If a robot's elbow axis ever runs past its travel, a lug on the lower arm must hit something solid. That something is this pin, one per robot, 400 a year.

It stands in a bored socket in the aluminium elbow casting, 16 mm in diameter and 34 mm deep. Heights count from the socket's mouth. The lug's face covers 35 to 58 mm. The pin carries a bought polyurethane ring, 22 mm bore, 30 mm outside and 22 mm long, kept on by an M12 × 20 screw with a 24 mm washer.

At jog speed the ring alone should take the hit. At full speed 75 J arrive, and the force on the casting has to stay under about 11 kN. The pin may be scrap afterwards, but it has to hold the arm, and a fitter must be able to get it out and put in a new one.

A hard pin would stop the arm in almost no distance and pass the shock to the casting. So the pin is made to bend: S355 is ductile and yields at a known load. It is turned from bar and blackened.

The 16 mm neck is free for 32 mm. It bends fully at 16³/6 × 355 = 240 N·m, so 75 J take about 75 / 240 = 0.31 rad, or 18°, and less as the steel hardens.

Above the neck is a foot, 25 mm across and 4 mm high, then a 22 mm head for the ring. Once the ring is squashed, the lug lands on the foot, close to the casting. That starts the bending at about 240 / 0.035 = 7 kN. The force then climbs as the steel hardens. S355 may have a tensile strength of 470 to 630 MPa, and the strongest bar would reach 16³/6 × 630 / 35 = 12.3 kN, which is 1.3 kN too much for the casting. So the bar must be bought hot-rolled, with a certificate that shows 550 MPa at most: 16³/6 × 550 / 35 = 10.7 kN.

The pin is 0.04 mm over its socket and pressed in. The socket is blind and the pin fills it, so a plain pin would trap air underneath. With 1 mm still to go, that air would be squeezed about thirtyfold, to 3 MPa, and push back with 0.6 kN, and far harder after that. So a flat 0.3 mm deep runs from the pin's lower end up to the socket's mouth, where a 0.5 mm chamfer in the casting lets the air out. The fitter sets the flat a quarter turn from the lug's push, where bending strains the steel least. The M12 thread holds the ring's screw, and later a puller. Its drilling ends in the foot, apart from the last 0.4 mm of the drill's point, so the neck stays solid.

The model, in build123d:

```python
"""Elbow stop pin."""

import math
from typing import NamedTuple
from build123d import *

class Holes(NamedTuple):
    """Holes that are made from one side, with their mouths at that level. kind: through, blind, tap, tap through, ream, ream through."""

    side: str
    at: float
    spots: list
    d: float
    depth: float
    kind: str = "through"
    fine_pitch: float = 0


class Seat(NamedTuple):
    """Room that is milled from one side, from its floor up. kind: face, pocket, window, or fit (bored, with a lead-in)."""

    side: str
    at: float
    height: float
    outlines: list
    kind: str = "pocket"


def bends(circles):
    """The arcs of a band laid anticlockwise round circles (u, v, radius), as (u, v, radius, start, sweep); a negative radius is a hollow."""
    normals = [math.atan2(b[1] - a[1], b[0] - a[0]) - math.acos((a[2] - b[2]) / math.dist(a[:2], b[:2])) for a, b in zip(circles, circles[1:] + circles[:1])]
    return [(*c, normals[k - 1], math.copysign((math.copysign(1, c[2]) * (normals[k] - normals[k - 1])) % math.tau, c[2])) for k, c in enumerate(circles)]


def on_arc(arc, share):
    u, v, r, start, sweep = arc
    return u + r * math.cos(start + sweep * share), v + r * math.sin(start + sweep * share)


PITCH = {3: 0.5, 4: 0.7, 5: 0.8, 6: 1.0, 8: 1.25, 10: 1.5, 12: 1.75, 16: 2.0}
CORE = {3: 2.5, 4: 3.3, 5: 4.2, 6: 5.0, 8: 6.8, 10: 8.5, 12: 10.2, 16: 14.0}
DRILL_POINT = 140
LEAD_IN = 0.5
PIN_D, ELBOW_PIN_D, PIN_DEPTH, PIN_FREE, PIN_PRESS = 22, 16, 34, 32, 0.04
PAD_BORE = 22
PAD_LENGTH = 22
STOP_FOOT = 4
STOP_HEIGHT = STOP_FOOT + PAD_LENGTH
STOP_HEAD = [(12.5, 0), (12.5, STOP_FOOT), (PAD_BORE / 2, STOP_FOOT), (PAD_BORE / 2, STOP_HEIGHT), (0, STOP_HEIGHT)]
STOP_PIN, ELBOW_STOP_PIN = ([(0, -PIN_DEPTH), ((d + PIN_PRESS) / 2, -PIN_DEPTH), ((d + PIN_PRESS) / 2, PIN_FREE), *((r, PIN_FREE + z) for r, z in STOP_HEAD)] for d in (PIN_D, ELBOW_PIN_D))
STOP_PIN_THREAD = Holes("+Z", PIN_FREE + STOP_HEIGHT, [(0, 0)], 12, 21, "tap")
VENT_DEPTH, VENT_R = 0.3, 3  # a flat lets the air out of the blind socket; it is set a quarter turn from the lug's push
STOP_PIN_VENT = Seat("+X", (ELBOW_PIN_D + PIN_PRESS) / 2 - VENT_DEPTH, 1, [[(0, -PIN_DEPTH, VENT_R), (0, -VENT_R, VENT_R)]])
PLANES = {"X": Plane.YZ, "Y": Plane.XZ, "Z": Plane.XY}


def way(side):
    """The unit vector toward a side."""
    return Vector(*((1 if side[0] == "+" else -1) * (side[1] == axis) for axis in "XYZ"))


def flat(axis, at):
    """The plane square to an axis at that level; it is drawn in with the other two coordinates, in their order."""
    return PLANES[axis].offset(-at if axis == "Y" else at)


def facing(side, at, u=0.0, v=0.0):
    """A place at that level whose Z points toward the side."""
    plane = flat(side[1], at)
    return Plane(plane.from_local_coords((u, v)), plane.x_dir, way(side)).location


def wrap(circles):
    """The face inside an outline of circles and the tangents between them."""
    if len(circles) == 1:
        return Face(Wire.make_circle(circles[0][2], Plane(origin=circles[0][:2])))
    arcs = bends(circles)
    edges = [(Edge.make_three_point_arc(on_arc(a, 0), on_arc(a, 0.5), on_arc(a, 1)), Edge.make_line(on_arc(a, 1), on_arc(b, 0))) for a, b in zip(arcs, arcs[1:] + arcs[:1])]
    return Face(Wire([edge for pair in edges for edge in pair]))


def half_section(points):
    """The face that a round piece is revolved from."""
    return Face(Wire.make_polygon([(r, 0, z) for r, z in points]))


def spun(points, place=Location()):
    return place * Solid.revolve(half_section(points), 360, Axis.Z)


def broken(points, size=LEAD_IN, keep=()):
    """A half section with its outside corners chamfered, except those at the radii in keep."""
    out = []
    for a, b, c in zip(points[-1:] + points[:-1], points, points[1:] + points[:1]):
        into, away = math.dist(a, b), math.dist(b, c)
        cut = min(size, round(0.3 * into, 1), round(0.3 * away, 1))
        if b[0] > 0 and b[0] not in keep and cut >= 0.3 and (b[0] - a[0]) * (c[1] - b[1]) - (b[1] - a[1]) * (c[0] - b[0]) > 0:
            out += [tuple(q + (p - q) * cut / into for p, q in zip(a, b)), tuple(q + (p - q) * cut / away for p, q in zip(c, b))]
        else:
            out.append(b)
    return out


def core_size(holes):
    """The drill that goes ahead of a tap or reamer."""
    if holes.kind.startswith("tap"):
        return holes.d - holes.fine_pitch if holes.fine_pitch else CORE[holes.d]
    return round(holes.d - (0.2 if holes.d < 10 else 0.4) * holes.kind.startswith("ream"), 1)


def drilled_depth(holes):
    """How deep the drill's full diameter goes."""
    return holes.depth + {"tap": 2 * PITCH.get(holes.d, 0), "ream": 1}.get(holes.kind, 0.5)


def point_length(d):
    return d / 2 / math.tan(math.radians(DRILL_POINT / 2))


def hollow_of(feature):
    """The solids that a pattern of holes or a seat takes away."""
    if isinstance(feature, Holes):
        r, core, deep = feature.d / 2, core_size(feature) / 2, drilled_depth(feature)
        blind = [(0, -deep - point_length(2 * core)), (core, -deep), (core, -feature.depth), (r, -feature.depth)]
        points = (blind if feature.kind in ("blind", "tap", "ream") else [(0, -deep), (r, -deep)]) + [(r, 0.3), (0, 0.3)]
        return [spun(points, facing(feature.side, feature.at, *spot)) for spot in feature.spots]
    if feature.kind == "fit":
        top = feature.height
        return [spun([(0, 0), (r, 0), (r, top - LEAD_IN), (r + LEAD_IN + 0.2, top + 0.2), (0, top + 0.2)], facing(feature.side, feature.at, u, v)) for (u, v, r), in feature.outlines]
    return [Solid.extrude(flat(feature.side[1], feature.at) * wrap(circles), way(feature.side) * feature.height) for circles in feature.outlines]


def machine(*features):
    """Cuts seats and holes from the part that is being built."""
    if features:
        add([solid for feature in features for solid in hollow_of(feature)], mode=Mode.SUBTRACT)


def turned(points, *features, keep=()):
    """A lathe piece with broken corners, and what is milled in it afterwards."""
    with BuildPart() as piece:
        revolve(half_section(broken(points, keep=keep)), Axis.Z)
        machine(*features)
    return piece.part


result = turned(ELBOW_STOP_PIN, STOP_PIN_THREAD, STOP_PIN_VENT)
```
